A welding robot's elbow: it swings on the upper arm and carries forearm and feeder. Origin: elbow axis Y, midplane; X forward, Z up; mm.

- Elbow reducer: seat y=−70 facing right, pilot 112, 12×M5 on Ø123. Motor: face y=12, pilot 110, 4×M8 on Ø145. Shaft seal 55×8 between. Grease plugs M6 at y=−42, one from below and one from behind.
- Roll reducer: z=155, seat x=146, pilot 90, 8×M4 on Ø101.
- Roll motor's plate: seat x=102, centre y=52.1, z=155, M5 on 26×74.
- Top, z=236: M6 at (−6,−26), (−6,54), (86,26), (86,54); M4 at (2,−56), (64,−60), (122,−40), (124,24).
- Rear cover: x=−25, y=28, z=155, M5 on 112 square.
- Stop pin: x=56, z=74, y=−88; bore 22×70, then M10; 28 kN.
- Cables: gland M32 (rear, y=−63, z=133); grommet Ø25 (6,60,90); clamp M4 (36,−16±9,125); earths M5 (62,−42,108), (82,−28,108).
- Gauge pins Ø4: right face x=−62.5, z=−64.7; front y=51.3, z=206.3.
- Peak 612 N m; 400 yearly.

Two crossing drives, a motor and the cables must share one light, closed body. A cored sand casting in A356 gives that shape in one piece at 400 a year, and the seats are then milled.

A barrel of 148 mm takes the elbow reducer on the right and its motor on the left, with a 46 mm throat and the seal's seat between them. A neck joins it to a box round the roll axis, with walls of about 7 mm. The box flows into a round collar of 160 that surrounds the roll reducer.

Inside, two ribs 9 thick and 58 apart carry the roll motor's plate. The motor goes in through a rear window of 104 × 114, and a top window of 110 × 68 gives access to the cables and earth screws. The top is a flat pad for the feeder.

The stop pin's deep bore lies in a thick pad of its own, so that the blow spreads into neck and box. Tapped grease holes enter the barrel from below and from behind.

CAD program (CadQuery, mm):

```python
"""Elbow housing."""

import math
import cadquery as cq


def pos(x=0, y=0, z=0):
    return cq.Location((x, y, z))


def rot(axis, angle):
    return cq.Location((0, 0, 0), axis, angle)


X, Y, Z = (1, 0, 0), (0, 1, 0), (0, 0, 1)
ELBOW_RISE = 155
HERE, DOWN = pos(), rot(X, 180)
FORWARD, BACKWARD, RIGHT = rot(Y, 90), rot(Y, -90), rot(X, 90)
LEAD_IN = 0.5
DRAFT = 1.2
SLOPE = math.tan(math.radians(DRAFT))
PITCH = {3: 0.5, 4: 0.7, 5: 0.8, 6: 1, 8: 1.25, 10: 1.5, 12: 1.75}
MARK = (4, 3)  # a drilled sight mark, for finding an axis's zero by eye


class Bolts:
    def __init__(self, d, length, grip, at, points=((0, 0),)):
        self.d, self.length, self.grip, self.at, self.points = d, length, grip, at, points


class Servo:
    def __init__(self, plate, pilot, circle, screw):
        self.plate, self.pilot, self.circle, self.screw = plate, pilot, circle, screw


class Reducer:
    def __init__(self, flange, thick, pilot, back):
        self.flange, self.thick, self.pilot, self.back = flange, thick, pilot, back


def polar(radius, angle):
    return (radius * math.cos(math.radians(angle)), radius * math.sin(math.radians(angle)))


def circle_of(count, diameter, first=0):
    return [polar(diameter / 2, first + 360 * k / count) for k in range(count)]


def grid_of(xs, ys):
    return [(x, y) for x in xs for y in ys]


SERVO_130_SHORT = Servo(12, 110, 145, 8)
MOTOR_SCREWS = Bolts(SERVO_130_SHORT.screw, 25, SERVO_130_SHORT.plate, pos(z=-SERVO_130_SHORT.plate) * DOWN,
                     circle_of(4, SERVO_130_SHORT.circle, 45))
SMALL_CYCLOID = Reducer(133, 18, 112, 18)
HOLLOW_WAVE = Reducer(110, 12, 90, 8)
SMALL_CASE = Bolts(5, 30, SMALL_CYCLOID.thick, pos(z=SMALL_CYCLOID.thick), circle_of(12, 123, 15))
ROLL_CASE = Bolts(4, 20, HOLLOW_WAVE.thick, pos(z=HOLLOW_WAVE.thick), circle_of(8, 101, 22.5))
SEAL_D = 55
SEAL_THROAT = 46
STOP_SHANK_D = 22
STOP_PIN_SUNK = 70
STOP_THREAD = Bolts(10, 12, 0, pos(z=-STOP_PIN_SUNK))
GASKET_GAP = 0.85
EARTH_SCREW = Bolts(5, 8, 1.6, pos(z=1.6))
EARTH_PAD_D = 16
GREASE_WAY = 5
ELBOW_SEAT_Y = -70
ELBOW_SEAT = pos(0, ELBOW_SEAT_Y, 0) * RIGHT
ARM_NOSE_ANGLE = 136
ELBOW_BARREL_D, ELBOW_RIGHT, ELBOW_LEFT, ELBOW_WALL = 148, -88, 12, 7
ELBOW_REAR, COLLAR_D, COLLAR_BORE, COLLAR_START, COLLAR_END = -25, 160, 132, 130, 184
ELBOW_BOX = [(ELBOW_REAR, -88, 93, 66, 10), (10, -88, 93, 66, 10), (45, -88, 93, 66, 11), (76, -86, 93, 67, 20),
             (104, -82, 93, 70, 37), (130, -77, 89, 74, 60), (152, -72, 73, 73, 66)]
ELBOW_LEDGE, COLLAR_MARK = 92, pos(COLLAR_END - 6, -COLLAR_D / 2, ELBOW_RISE) * RIGHT
ELBOW_NECK = [(-62, 20), (-18, 100), (172, 100), (160, 76), (112, 8), (60, -4)]
TOP_PAD, TOP_PAD_Z, TOP_WINDOW = (-18, 134, 132), ELBOW_RISE + 81, (8, 118, -54, 14)
ELBOW_MOTOR = pos(0, ELBOW_LEFT, 0) * RIGHT * rot(Z, 180)
ELBOW_SEAL_Y, ELBOW_PAD = -12, 136
ELBOW_PLUGS = [Bolts(6, 8, 0, pos(0, -42, 0) * rot(Y, a) * pos(z=ELBOW_BARREL_D / 2 + 1)) for a in (180, 270)]
ELBOW_STOP, ELBOW_STOP_PAD = pos(56, ELBOW_RIGHT, 74) * RIGHT, (42, 70)
ELBOW_GLAND = pos(ELBOW_REAR, -63, ELBOW_RISE - 22) * BACKWARD
GROMMET, GROMMET_D = pos(6, 60, ELBOW_RISE - 65), 25  # the elbow motor's leads leave here
ELBOW_EARTHS = [pos(x, y, ELBOW_RISE - 47) for x, y in ((62, -42), (82, -28))]  # for the arm's earth wire and the forearm's, under the top window
ROLL_SEAT_X = 146
ROLL_MOTOR_X = 97
ROLL_CENTRES = 52.1
ROLL_RIB = 9
ROLL_PLATE_THICK = 5
ROLL_RIB_GAP = 58
ROLL_PLATE_SCREWS = Bolts(5, 16, ROLL_PLATE_THICK, DOWN, grid_of((-13, 13), (-37, 37)))
ROLL_SEAT = pos(ROLL_SEAT_X, 0, ELBOW_RISE) * FORWARD
ROLL_MOTOR = pos(ROLL_MOTOR_X, ROLL_CENTRES, ELBOW_RISE) * FORWARD * rot(Z, -90)
REAR_COVER = pos(ELBOW_REAR - GASKET_GAP, 28, ELBOW_RISE) * BACKWARD  # X up, Y to the left
REAR_WINDOW = (104, 114)
REAR_COVER_FLANGE = 8
REAR_COVER_SCREWS = Bolts(5, 16, REAR_COVER_FLANGE + GASKET_GAP, pos(z=REAR_COVER_FLANGE), grid_of((-56, 56), (-56, 56)))
ZERO_D, ZERO_DEPTH = 4, 8
ELBOW_ZERO = rot(Y, -ARM_NOSE_ANGLE) * pos(z=90) * pos(0, ELBOW_RIGHT) * RIGHT
ROLL_ZERO, ZERO_RIB = pos(COLLAR_END, 0, ELBOW_RISE) * rot(X, -45) * pos(z=72.5) * FORWARD, 16
TOP_PLATE_THICK = 4
TOP_SCREWS = Bolts(4, 12, TOP_PLATE_THICK, pos(z=TOP_PAD_Z + TOP_PLATE_THICK), [(2, -56), (64, -60), (122, -40), (124, 24)])
BRACKET_THICK = 3
BRACKET_SCREWS = Bolts(6, 16, TOP_PLATE_THICK + BRACKET_THICK, pos(z=TOP_PAD_Z + TOP_PLATE_THICK + BRACKET_THICK), [(-6, -26), (-6, 54), (86, 54), (86, 26)])
BRANCH_CLAMP_SCREWS = Bolts(4, 25, 18, pos(z=18), [(-9, 0), (9, 0)])
GLAND_THREAD = 32
ELBOW_CLAMP = pos(36, -16, ELBOW_RISE - 30) * rot(Z, -90)


def rod(d, z0, z1, at=HERE, points=((0, 0),)):
    return cq.Workplane(cq.Plane(at * pos(z=z0))).pushPoints(list(points)).circle(d / 2).extrude(z1 - z0)


def turn(outline, at=HERE):
    """Revolves a closed outline of (diameter, z) about the Z of at."""
    profile = cq.Workplane(cq.Plane(at * rot(X, 90))).polyline([(d / 2, z) for d, z in outline]).close()
    return profile.revolve(360, (0, 0, 0), (0, 1, 0))


def drilled(d, depth, at):
    """A hole from the plane of at along its -Z, down to the drill's point."""
    return turn([(0, 0), (d, 0), (d, 0.3 * d - depth), (0, -depth)], at)


def seat(d, mouth, floor, at=HERE):
    """A bore with a lead-in chamfer at its mouth."""
    lead = math.copysign(LEAD_IN, floor - mouth)
    return turn([(0, mouth), (d + 2 * LEAD_IN, mouth), (d, mouth + lead), (d, floor), (0, floor)], at)


def block(x0, x1, y0, y1, z0, z1, at=HERE):
    corners = [(x0, y0), (x1, y0), (x1, y1), (x0, y1)]
    return cq.Workplane(cq.Plane(at * pos(z=z0))).polyline(corners).close().extrude(z1 - z0)


def rounded(corners, radii, plane, origin=(0, 0, 0)):
    """A polygon on a plane, with a radius (or 0) at each corner."""
    face = cq.Face.makeFromWires(cq.Wire.makePolygon([cq.Vector(x, y, 0) for x, y in corners], close=True))
    for corner, radius in zip(corners, radii):
        if radius:
            nearest = min(face.Vertices(), key=lambda v: math.dist(v.toTuple()[:2], corner))
            face = face.fillet2D(radius, [nearest])
    return face.moved(cq.Plane.named(plane, origin).location)


def rounded_rect(width, height, radius):
    return cq.Sketch().rect(width, height).vertices().fillet(radius)


def prism(face, way, taper=0):
    return cq.Workplane(obj=cq.Solid.extrudeLinear(face, cq.Vector(*way), taper))


def thread_depth(bolts):
    return math.ceil(bolts.length - bolts.grip + 1.5 * PITCH[bolts.d])


def tapped(bolts, at=HERE, through=0):
    """The threads that screws go into: blind, with the tap drill two pitches deeper, or through a wall."""
    mouth, depth = at * bolts.at * pos(z=-bolts.grip), through or thread_depth(bolts)
    threads = rod(bolts.d, -depth, LEAD_IN, mouth, bolts.points)
    if through:
        return threads
    return threads.union(rod(bolts.d - PITCH[bolts.d], -depth - 2 * PITCH[bolts.d], -depth, mouth, bolts.points))


def pin_hole(d, depth, at):
    """A reamed blind hole from the plane of at, with the drill's point beyond its depth."""
    return drilled(d, LEAD_IN + depth + 0.3 * d, at * pos(z=LEAD_IN))


def box_section(x, right, left, half, radius, wall=0):
    """A section of the elbow's box, or of its room; top and bottom fall away from the parting."""
    right, left, half = right + wall, left - wall, half - wall
    top = [(y, half - SLOPE * abs(y)) for y in (left, 0, right)]
    corners = [(y, ELBOW_RISE + z) for y, z in top + [(y, -z) for y, z in top[::-1]]]
    radii = [(max(radius - wall, 20) if wall and y < 0 else max(radius - wall, 5)) * (y != 0) for y, _ in corners]
    return rounded(corners, radii, "YZ", (x, 0, 0))


def elbow_box(wall=0):
    return cq.Workplane(obj=cq.Solid.makeLoft([box_section(*row, wall).outerWire() for row in ELBOW_BOX]))


def elbow_skin():
    """The box that flows into the roll collar, on a neck over the elbow's barrel."""
    rear, front, width = TOP_PAD
    neck = rounded(ELBOW_NECK, [14, 14, 14, 30, 30, 14], "XZ")
    skin = prism(neck, (0, -50, 0), 2 * DRAFT).faces("<Y").edges().fillet(10)
    skin = skin.union(prism(neck, (0, ELBOW_LEFT - 3, 0), 20))
    skin = skin.union(turn([(0, 0), (ELBOW_BARREL_D + 4, 0), (ELBOW_BARREL_D, -ELBOW_RIGHT), (0, -ELBOW_RIGHT)], RIGHT * rot(Z, 90)))
    pad = cq.Workplane("XZ").placeSketch(rounded_rect(ELBOW_PAD, ELBOW_PAD, 16))
    skin = skin.union(pad.extrude(36, taper=DRAFT)).union(pad.extrude(-ELBOW_LEFT, taper=DRAFT))
    skin = skin.union(elbow_box())
    collar = [(0, COLLAR_START - 4), (COLLAR_D - 16, COLLAR_START - 4), (COLLAR_D, COLLAR_START + 2),
              (COLLAR_D, COLLAR_END - 1), (COLLAR_D - 2, COLLAR_END), (0, COLLAR_END)]
    skin = skin.union(turn(collar, pos(z=ELBOW_RISE) * FORWARD))
    for side in (-1, 1):
        ledge = [(-100, 54), (-80, 55), (-79, 75), (-100, 75)]
        face = rounded([(y, ELBOW_RISE + side * z) for y, z in ledge], [0, 3, 0, 0], "YZ", (ELBOW_REAR, 0, 0))
        skin = skin.cut(prism(face, (ELBOW_LEDGE, 0, 0)))
    stop_pad = cq.Workplane(cq.Plane(ELBOW_STOP * pos(0, -2))).placeSketch(rounded_rect(*ELBOW_STOP_PAD, 11))
    skin = skin.union(stop_pad.extrude(-50, taper=-2 * DRAFT))
    zero_rib = cq.Workplane(cq.Plane(ELBOW_ZERO * pos(0, -ZERO_RIB / 2))).slot2D(2 * ZERO_RIB, ZERO_RIB, 90)
    skin = skin.union(zero_rib.extrude(ELBOW_RIGHT, taper=-DRAFT))
    crown = SLOPE * width
    pad = [(rear + crown, -width / 2), (front - crown, -width / 2), (front, 0), (front - crown, width / 2), (rear + crown, width / 2), (rear, 0)]
    return skin.union(prism(rounded(pad, [10, 30, 0, 10, 10, 0], "XY", (0, 0, TOP_PAD_Z)), (0, 0, -50)))


def elbow_room():
    """The room for the roll motor and the harness, with its windows, and the elbow's grease room"""
    rear, front, right, left = TOP_WINDOW
    room = elbow_box(ELBOW_WALL).intersect(block(ELBOW_REAR + 14, ROLL_SEAT_X - 15, -100, 100, 0, 300))
    for side in (-1, 1):
        room = room.cut(block(-50, ROLL_CENTRES - left - 4, side * ROLL_RIB_GAP / 2, side * 100,
                              ROLL_PLATE_THICK, ROLL_PLATE_THICK + ROLL_RIB, ROLL_MOTOR))
    room = room.cut(block(-16, 16, -9, 9, -50, 0, ELBOW_CLAMP))
    for at in ELBOW_EARTHS:
        room = room.cut(rod(EARTH_PAD_D, -20, 0, at))
    rear_window = cq.Sketch().rect(*REAR_WINDOW).vertices().chamfer(16)
    room = room.union(cq.Workplane(cq.Plane(REAR_COVER * pos(z=30))).placeSketch(rear_window).extrude(-52))
    top_window = cq.Workplane("XY", origin=((rear + front) / 2, (right + left) / 2, TOP_PAD_Z + 30))
    room = room.union(top_window.placeSketch(rounded_rect(front - rear, left - right, 24)).extrude(-85))
    room = room.union(rod(HOLLOW_WAVE.pilot - 6, -20, 70, ROLL_SEAT))
    return room.union(rod(SMALL_CYCLOID.pilot - 6, -50, 50, ELBOW_SEAT))


housing = elbow_skin().cut(elbow_room())

# The recess, pilot and threads that take a cycloidal reducer's case
housing = (
    housing.cut(rod(SMALL_CYCLOID.flange + 3, 0, ELBOW_SEAT_Y - ELBOW_RIGHT, ELBOW_SEAT))
    .cut(seat(SMALL_CYCLOID.pilot, 0, -SMALL_CYCLOID.back - 2, ELBOW_SEAT))
    .cut(tapped(SMALL_CASE, ELBOW_SEAT))
)

# The elbow's motor, seal and grease plugs
housing = (
    housing.cut(seat(SERVO_130_SHORT.pilot, 0, 5, ELBOW_MOTOR))
    .cut(seat(SEAL_D, 5, ELBOW_LEFT - ELBOW_SEAL_Y, ELBOW_MOTOR))
    .cut(rod(SEAL_THROAT, 0, 40, ELBOW_MOTOR))
    .cut(tapped(MOTOR_SCREWS, ELBOW_MOTOR))
)
for plug in ELBOW_PLUGS:
    housing = housing.cut(tapped(plug)).cut(rod(GREASE_WAY, -24, 0, plug.at))

# The roll reducer and its motor
housing = (
    housing.cut(rod(COLLAR_BORE, 0, COLLAR_END - ROLL_SEAT_X, ROLL_SEAT))
    .cut(seat(HOLLOW_WAVE.pilot, 0, -HOLLOW_WAVE.back - 1, ROLL_SEAT))
    .cut(tapped(ROLL_CASE, ROLL_SEAT))
    .cut(tapped(ROLL_PLATE_SCREWS, ROLL_MOTOR, through=ROLL_RIB))
)

# Cable ways, covers and brackets
housing = (
    housing.cut(rod(GLAND_THREAD, -14, 0, ELBOW_GLAND))
    .cut(rod(GROMMET_D, -2, ELBOW_WALL + 2, GROMMET))
    .cut(tapped(REAR_COVER_SCREWS, REAR_COVER))
    .cut(tapped(BRACKET_SCREWS))
    .cut(tapped(TOP_SCREWS))
)

# The stop pin, zero holes and sight mark
housing = (
    housing.cut(rod(STOP_SHANK_D, -STOP_PIN_SUNK, LEAD_IN, ELBOW_STOP))
    .cut(tapped(STOP_THREAD, ELBOW_STOP))
    .cut(pin_hole(ZERO_D, ZERO_DEPTH, ELBOW_ZERO))
    .cut(pin_hole(ZERO_D, ZERO_DEPTH, ROLL_ZERO))
    .cut(pin_hole(*MARK, COLLAR_MARK))
)

# The harness clamp and earth screws
housing = housing.cut(tapped(BRANCH_CLAMP_SCREWS, ELBOW_CLAMP))
for at in ELBOW_EARTHS:
    housing = housing.cut(tapped(EARTH_SCREW, at))

result = housing
```
